- Keeps a small gear from sliding off a servo motor's shaft in a robot's wrist.
- Shaft: Ø19, with an M6 thread in its end. It ends 0.5 mm below the gear's outer face.
- Gear: Ø19 bore, with a keyway that reaches 12.3 mm from the axis.
- A larger gear meshes with it, and its teeth come within 18 mm of the shaft's axis.
- The retaining screw is an M6 socket head, Ø10 under the head.
- Spur teeth, so there is hardly any axial force in service: the screw's own tension is the load.
- Turns with the shaft at up to 4,050 rpm, in grease.
- 150 a year.

A standard M6 washer would fall into the Ø19 bore, so this one must bridge from a Ø10 screw head to the gear's face.

- **Outside:** Ø27. It rests on a 4 mm wide ring of the gear and covers the keyway, which ends at 12.3 from the axis against the washer's 13.5. The meshing teeth pass at 18, so 4.5 stays free.
- **Thickness:** 4.76. The screw pulls the middle toward the shaft's end across a 4.5 mm span, and a thin washer would dish into the 0.5 gap and lose its grip.
- **Hole:** Ø6.6, normal clearance for M6. Being round and nearly central, the washer needs no balancing.

It is laser-cut from S235. Tumbling takes off the burr that would otherwise lie between washer and gear, and zinc plating protects it in store.

The part in OpenSCAD (millimetres):

```openscad
// Hand washer.

$fn = 96;

PLATE = 4.76;
RIM = 27;
HOLE = 6.6;
eps = 0.01;

difference() {
    cylinder(d = RIM, h = PLATE);
    translate([0, 0, -eps])
        cylinder(d = HOLE, h = PLATE + 2 * eps);
}
```
